This part carries the travel gearbox of a rail-borne printing robot, whose pinion runs on a rack beside it. Take the pinion's level axis as datum. Two frame tubes, each 120 mm wide, cross above with their centres 170 mm to either side and their undersides 164 mm up. The gearbox flange is 250 × 146 mm and 16 mm thick, with a 90 mm spigot 5 mm high and slots for four M12 screws at ±108 mm along the track and ±50 mm in height; the slots let it shift 4 mm vertically to set the tooth play. On the far side from the gearbox, the rack begins 28 mm from the flange face, and a runner lies 104 mm below the axis. The teeth push with up to 12 kN along the track, 60 mm below the axis. Yearly need: 10.

The flange needs only one flat face, so one flat plate welded under both tubes is enough: S355, laser-cut. The teeth push 43 mm to the side of the plate's middle and twist it with 12 × 43 = 516 N m. That makes 3 × 516,000 / (270 × 20²) = 14 N/mm² of shear, which is little for S355.

The plate is 20 mm thick. That leaves 8 mm to the rack and gives the M12 screws 20 mm of thread, so no nuts are needed where the pinion turns. The threads are drilled and tapped in a jig.

The centre hole is 94 mm, not 90, because the spigot must move with the gearbox when the tooth play is set.

The bottom edge is 270 mm long and 82 mm below the axis: it backs the whole flange and stays 22 mm above the runner. From there the plate widens to 440 mm at the top, so it is welded to both tubes. Tooth force acts 224 mm below them: 12 × 224 / 340 = 7.9 kN up on one tube and down on the other.

CAD program (CadQuery, mm):

```python
"""Drive bracket."""

import cadquery as cq

TRACK_RACK_MODULE = 5
TRACK_RACK_BACK = 44  # from the pitch line to the rack's back
TRACK_RACK_PINION = 24
SLEEPER_T = 12
RUNNER = 100
RUNNER_TOP = SLEEPER_T + RUNNER
FRAME_Z = 380
GEARBOX_PILOT = 90
GEARBOX_SCREWS = (216, 100)
MESH_SETTING = 4  # the gearboxes shift so far in their slots, to set the pinions' backlash
DRIVE_Z = RUNNER_TOP + TRACK_RACK_BACK + TRACK_RACK_PINION * TRACK_RACK_MODULE / 2

top = FRAME_Z - DRIVE_Z

result = (
    cq.Workplane("XY")
    .polyline([(-135, -82), (135, -82), (220, top), (-220, top)])
    .close()
    .extrude(20)
    .faces(">Z")
    .workplane(origin=(0, 0, 20))
    .hole(GEARBOX_PILOT + MESH_SETTING)
    .faces(">Z")
    .workplane(origin=(0, 0, 20))
    .rarray(*GEARBOX_SCREWS, 2, 2)
    .hole(12)
)
```
